A seal is needed between the deck of a bench incubator and the housing ledge that it stands over, to keep spilled water and ethanol from the electronics. With the origin at the middle of the tube area and y back, the ledge recess is 161.4 mm wide and runs from y −96.2 at the middle of its bowed front to 100.9. The ledge has a 143 × 175 opening, widened for 6 mm sleeves at (±74.3, −62) and (±74.3, 75) and for 7.6 mm bosses at (±73.5, ±40). The deck's skirt bears on the seal with an edge 2.4 mm wide, 160.6 across outside. Hard stops hold skirt and ledge 2 mm apart. The ledge is plastic and should carry little force. Make 1,500 a year.

The gap is fixed at 2 mm and the ledge must not be pushed hard, which calls for a soft sponge. Closed-cell EPDM doesn't soak up water. At 3 mm thick it is squeezed by a third, enough to follow an uneven moulded ledge.

The outline is 161.2 mm wide, 0.1 mm inside the recess on each side, so the recess locates it while it is stuck down. The inner edge follows the ledge opening, including the widened places for sleeves and bosses. There the band narrows to 3.1 mm, still wider than the skirt's 2.4 mm edge. Elsewhere along the sides it is about 9 mm wide and easy to handle.

It is one closed ring with no joint to leak, die cut from self-adhesive sheet.

CAD program (FreeCAD, mm):

```python
"""Deck seal."""

import math

import FreeCAD as App
import Part
from FreeCAD import Vector


def pairs(*spots):
    """Each spot and its mirror image across the middle."""
    return [(side * x, y) for x, y in spots for side in (-1, 1)]


PILLAR_X = 74.3
SLEEVE_D = 6
PILLARS = pairs((PILLAR_X, -62), (PILLAR_X, 75))
SEAL_T = 3
BLOCK_W = 65
BLOCK_L = 81
DECK_HALF = 80.5
DECK_FRONT = -96
DECK_REAR = 100
DECK_BOW = 3.5
DECK_R = 21
BAY_W, BAY_L = 2 * BLOCK_W + 1, 2 * BLOCK_L + 1
POST_X = 73.5
PLATE_SCREWS = pairs((POST_X, -40), (POST_X, 40))


def plan(half, front, rear, bow, front_r, rear_r):
    """An outline from above with a bowed front."""
    bow_r = (half**2 + bow**2) / (2 * bow)
    bow_y = front + bow_r
    # centre of the front corner's arc, tangent to the bow and to the side
    x = half - front_r
    y = bow_y - math.sqrt((bow_r - front_r) ** 2 - x**2)
    angle = math.atan2(y - bow_y, x)
    touch_x, touch_y = bow_r * math.cos(angle), bow_y + bow_r * math.sin(angle)
    rear_mid = rear_r * (1 - math.sqrt(0.5))

    def flank(side):
        """One side's edges, from the bow to the rear."""
        return [
            Part.Arc(
                Vector(side * touch_x, touch_y, 0),
                Vector(side * (x + front_r * math.cos(angle / 2)), y + front_r * math.sin(angle / 2), 0),
                Vector(side * half, y, 0),
            ).toShape(),
            Part.makeLine(Vector(side * half, y, 0), Vector(side * half, rear - rear_r, 0)),
            Part.Arc(
                Vector(side * half, rear - rear_r, 0),
                Vector(side * (half - rear_mid), rear - rear_mid, 0),
                Vector(side * (half - rear_r), rear, 0),
            ).toShape(),
        ]

    bow_edge = Part.Arc(Vector(-touch_x, touch_y, 0), Vector(0, front, 0), Vector(touch_x, touch_y, 0)).toShape()
    rear_edge = Part.makeLine(Vector(half - rear_r, rear, 0), Vector(-half + rear_r, rear, 0))
    return Part.Face(Part.Wire([bow_edge, *flank(1), rear_edge, *reversed(flank(-1))]))


def deck_plan(grow, rear=DECK_REAR):
    return plan(DECK_HALF + grow, DECK_FRONT - grow, rear + grow, DECK_BOW, DECK_R + grow, 4 + grow)


def slot(x, y, d):
    """A slot across the middle, its ends centred at -x and x."""
    r = d / 2
    edges = [
        Part.makeLine(Vector(-x, y - r, 0), Vector(x, y - r, 0)),
        Part.Arc(Vector(x, y - r, 0), Vector(x + r, y, 0), Vector(x, y + r, 0)).toShape(),
        Part.makeLine(Vector(x, y + r, 0), Vector(-x, y + r, 0)),
        Part.Arc(Vector(-x, y + r, 0), Vector(-x - r, y, 0), Vector(-x, y - r, 0)).toShape(),
    ]
    return Part.Face(Part.Wire(edges)).extrude(Vector(0, 0, SEAL_T))


def ledge_opening():
    """Room for the deck's well with an air gap round it, for its bosses, and for the pillars' sleeves."""
    width, length = BAY_W + 12, BAY_L + 12
    well = Part.makeBox(width, length, SEAL_T, Vector(-width / 2, -length / 2, 0))
    well = well.makeFillet(6, [e for e in well.Edges if e.BoundBox.ZLength > SEAL_T / 2])
    opening = [well]
    for spots, d in ((PLATE_SCREWS, 8), (PILLARS, SLEEVE_D + 0.4)):
        for x, y in spots[1::2]:
            opening.append(slot(x, y, d))
    return opening


seal = deck_plan(0.1).extrude(Vector(0, 0, SEAL_T))
seal = seal.cut(ledge_opening()).removeSplitter()

result = seal
Part.show(result)
```
